- The middle body of a fanless servo motor: it grips the stator, joins two end shields 155 mm apart and sheds about 70 W into 40 °C air.
- Datum: front face and motor axis.
- Stator: steel stack ground to 78.1 js6, 115 long, its front at 9. It must stay tight with this body at 90 °C. A notch 3.3 wide and 2.3 deep at the bottom can guide it.
- Shields: spigots 79.96 across, 5 long, at both ends. M5 screws at 45°: front on a 100 circle, rear on a 90 circle. 3 mm dowels at x 22, y −40 in front and x −22, y −40 behind.
- Power connector on top at 137: flat seat 45 above the axis, 25 square, four M2.5 on a 19.8 square, O-ring 18 x 1.5, leads through the middle.
- Room: 110 wide.
- IP64. Yearly need: 5,000.

Everything outside can run the full length, so I extrude it in 6063-T6 and saw it off. A casting this long would need draft, and the stator wants a parallel bore.

The section is an 89 mm tube held within a 90 mm square. Lands 53 wide at top and bottom give the connector its flat seat. Four diagonal ribs, 10.5 wide, take the M5 threads of both circles, 15 deep. Four fins, 1.8 thick, on each side add cooling area.

The profile's bore is 75.5 and is turned to 78 JS7 for the stator, which leaves a 5.5 wall in the tube. The shrink fit is at least 0.0755; aluminium outgrows steel by 0.00089 mm a kelvin here, so it grips to about 105 °C. A 0.75 step stops the stack at 9. Registers of 80 H7 are bored at both ends. The connector's screw holes are blind, so they can't leak past its O-ring. The hole for the stator's guide pin, at 119 on the underside, does go through the wall: the 3 x 8 pin is pressed in flush, wet with sealant, and stands 2 into the notch.

The part in build123d (millimetres):

```python
"""Housing. Its front face is on z = 0 and it runs back to z = -155; y is up.

HOUSING_AT, STACK_AT, STACK_END, STATOR_PIN_AT and the -188 in POWER_ELBOW count from the motor's mounting face, 51 in front of this one.
"""

from functools import cache
from math import cos, radians, sin, tan
from build123d import *

SHIELD_L = 51
HOUSING_L = 155
HOUSING_AT = -SHIELD_L
LEAD_IN = 0.5
DIAGONALS = (45, 135, 225, 315)
M2_5 = (2.5, 0.45)
M5 = (5, 0.8)
FRAME = 90
CORNER_D = 120
BOLT_CIRCLE = 100
REGISTER_D = 80
REGISTER_L = 5.5
REAR_SCREW_CIRCLE, BODY_THREAD_L = 90, 15
DOWEL_D = 3
DOWEL_L = 8
DOWEL_IN = 5
DOWEL_SEAT = 2.98
FRONT_DOWEL, REAR_DOWEL = (22, -40), (-22, -40)
REAM_STOCK = 0.2
TUBE_D, LAND_W, RIB_W = 89, 53, 10.5
FIN_T, FIN_HEIGHTS = 1.8, (18, 25)
PROFILE_R = 0.5
PROFILE_BORE, SHOULDER_D = 75.5, 76.5
POWER_ELBOW = (0, FRAME / 2, -188)
BASE_HOLES = 19.8
POWER_HOLE = 16
ELBOW_THREAD_L = 4.2
SHEET_T, STATOR_SHEETS, STACK_AT = 0.5, 230, -60
STACK_L = STATOR_SHEETS * SHEET_T
STACK_END = STACK_AT - STACK_L
STATOR_D = 78
STATOR_PIN_AT = STACK_END + 5  # goes in first, and guides the stack by its notch; the stack's length doesn't matter to it


def polar(radius, angle):
    return radius * cos(radians(angle)), radius * sin(radians(angle))


def on_circle(diameter, angles=DIAGONALS):
    return [polar(diameter / 2, a) for a in angles]


def on_square(side, x=0, y=0):
    return [(x + i * side / 2, y + j * side / 2) for i, j in ((1, 1), (-1, 1), (-1, -1), (1, -1))]


def half_section(*points):
    """A section to revolve about z, from (diameter, z) or (diameter, z, corner radius)."""
    with BuildSketch(Plane.XZ) as section:
        Polygon(*[(p[0] / 2, p[1]) for p in points], align=None)
        for d, z, radius in (p for p in points if len(p) == 3):
            fillet(section.vertices().sort_by_distance((d / 2, z, 0))[0], radius)
    return section.sketch


def discs(diameter, places, plane):
    with BuildSketch(plane) as circles:
        with Locations(*places):
            Circle(diameter / 2)
    return circles.sketch


def drill_depth(thread, length):
    return length + 3 * thread[1]


def blind_holes(diameter, length, places, plane, core_d=None, core_l=None):
    """Holes that go in against the plane's normal: a thread or reamed bore, and the drill's hole and point under it."""
    core_d, core_l = core_d or diameter, core_l or length
    under = [(core_d, -length), (core_d, -core_l)] if core_l > length else []
    with BuildPart() as hole:
        revolve(half_section((0, 1), (diameter, 1), (diameter, -length), *under, (0, -core_l - core_d / 2 * tan(radians(20)))))
    return [plane * Pos(*p) * hole.part for p in places]


def tapped_holes(thread, length, places, plane):
    return blind_holes(thread[0], length, places, plane, thread[0] - thread[1], drill_depth(thread, length))


def front_face(z):
    return Plane.XY.offset(z)


def back_face(z):
    """Looks rearward; its y is the piece's -y."""
    return Plane((0, 0, z), x_dir=(1, 0, 0), z_dir=(0, 0, -1))


def top_face(elbow, station):
    """The seat of an elbow on the piece that starts at this station; its y is the piece's -z."""
    across, height, at = elbow
    return Plane((across, height, at - station), x_dir=(1, 0, 0), z_dir=(0, 1, 0))


def flipped(places):
    return [(x, -y) for x, y in places]


def frame_outline(z):
    with BuildSketch(Plane.XY.offset(z)) as outline:
        Rectangle(FRAME, FRAME)
        Circle(CORNER_D / 2, mode=Mode.INTERSECT)
    return outline.sketch


@cache
def housing_profile():
    with BuildSketch() as profile:
        Circle(TUBE_D / 2)
        Rectangle(LAND_W, FRAME)
        for angle in DIAGONALS[:2]:
            Rectangle(CORNER_D + 10, RIB_W, rotation=angle)
        with Locations(*[(0, side * h) for h in FIN_HEIGHTS for side in (1, -1)]):
            Rectangle(FRAME, FIN_T)
        add(frame_outline(0), mode=Mode.INTERSECT)
        fillet(profile.vertices(), PROFILE_R)
        Circle(PROFILE_BORE / 2, mode=Mode.SUBTRACT)
    return profile.sketch


def housing_bores():
    """Front register, the stator's shoulder and seat, and rear register."""
    mouth, shoulder, back = REGISTER_D + 2 * LEAD_IN, STACK_AT - HOUSING_AT, -HOUSING_L
    return [(mouth, 0), (REGISTER_D, -2 * LEAD_IN), (REGISTER_D, -REGISTER_L), (SHOULDER_D, -REGISTER_L), (SHOULDER_D, shoulder), (STATOR_D, shoulder),
            (STATOR_D, back + REGISTER_L + 2 * LEAD_IN), (STATOR_D + 2 * LEAD_IN, back + REGISTER_L), (REGISTER_D, back + REGISTER_L),
            (REGISTER_D, back + 2 * LEAD_IN), (mouth, back)]


seat = top_face(POWER_ELBOW, HOUSING_AT)
with BuildPart() as housing:
    extrude(housing_profile(), amount=-HOUSING_L)
    revolve(half_section((0, 0), *housing_bores(), (0, -HOUSING_L)), mode=Mode.SUBTRACT)
    add(tapped_holes(M5, BODY_THREAD_L, on_circle(BOLT_CIRCLE), front_face(0)), mode=Mode.SUBTRACT)
    add(tapped_holes(M5, BODY_THREAD_L, on_circle(REAR_SCREW_CIRCLE), back_face(-HOUSING_L)), mode=Mode.SUBTRACT)
    for place, face in (([FRONT_DOWEL], front_face(0)), (flipped([REAR_DOWEL]), back_face(-HOUSING_L))):
        add(blind_holes(DOWEL_SEAT, DOWEL_IN, place, face, DOWEL_D - REAM_STOCK, DOWEL_IN + 1), mode=Mode.SUBTRACT)
    extrude(discs(POWER_HOLE, [(0, 0)], seat), amount=-10, mode=Mode.SUBTRACT)
    add(tapped_holes(M2_5, ELBOW_THREAD_L, on_square(BASE_HOLES), seat), mode=Mode.SUBTRACT)
    extrude(discs(DOWEL_SEAT, [(0, STATOR_PIN_AT - HOUSING_AT)], Plane.XZ.offset(FRAME / 2)), amount=-DOWEL_L, mode=Mode.SUBTRACT)

result = housing.part
```
